The angler switches a reel's line alarm with a finger button on the side plate. Heights count outward from the plate's outer face.

- The plate is 7.2 mm thick, with a straight slot 5.2 mm wide at the outer face, 5.3 mm at the inner face and 8.7 mm long.
- The button slides 3.5 mm along the slot and carries a steel tongue behind the plate. The tongue is 1.5 mm thick with a 3.1 mm hole, and must run 0.2 mm clear of the plate.
- Behind the tongue there is 4 mm of free room.
- Finger force is up to 12 N, often with wet hands.
- The head should hide the slot in both positions and match the reel's bright trim.
- It must not come off the tongue in use.
- Sea water; 20,000 a year.

This is a small round part that must be fixed for good to a thin tongue, so I turn it from brass bar and rivet its end. The brass is C260, without lead, because the tenon has to spread without splitting. It is chromed to match the trim.

The 5 mm shank slides in the slot and is 7.4 mm long: the plate's 7.2 plus the 0.2 of play. Its shoulder stops the tongue there, so riveting can't clamp the plate. A 3 mm tenon passes through the tongue and is set to a head 4.6 across and 0.9 high, well inside the free room.

The finger head is 12 mm across and 3 high, with a 1.5 mm round at the top. At either end of the slide it covers all but about 0.1 mm of the slot.

The part in FreeCAD (millimetres):

```python
"""Click button."""

import FreeCAD as App
import Part
from FreeCAD import Vector

plate_h = 10.5
recess_h = 3.3
click_t = 1.5
click_play = 0.2
button_d = 12
button_h = 3
button_shank = 5
button_tenon = 3


def rod(d, z0, z1):
    """A cylinder from z0 to z1 on the axis."""
    return Part.makeCylinder(d / 2, z1 - z0, Vector(0, 0, z0))


def round_end(shape, z, r):
    """Fillet the edges that lie at height z."""
    edges = [e for e in shape.Edges if all(abs(v.Z - z) < 1e-6 for v in e.Vertexes)]
    return shape.makeFillet(r, edges)


def rivet_end(d, z, head_d, head_h, riveted):
    """A tenon's end below z: the head as set, or the plain tail of the same volume."""
    if riveted:
        return round_end(rod(head_d, z - head_h, z), z - head_h, 0.7 * head_h)
    return rod(d, z - head_h * (head_d ** 2 - 0.4 * head_d * head_h) / d ** 2, z)


button_neck = plate_h - recess_h + click_play
riveted = True

under = -button_neck - click_t
button = round_end(rod(button_d, 0, button_h), button_h, 1.5).multiFuse([
    rod(button_shank, -button_neck, 0),
    rod(button_tenon, under, 0),
    rivet_end(button_tenon, under, 4.6, 0.9, riveted),
]).removeSplitter()

result = button
Part.show(result)
```
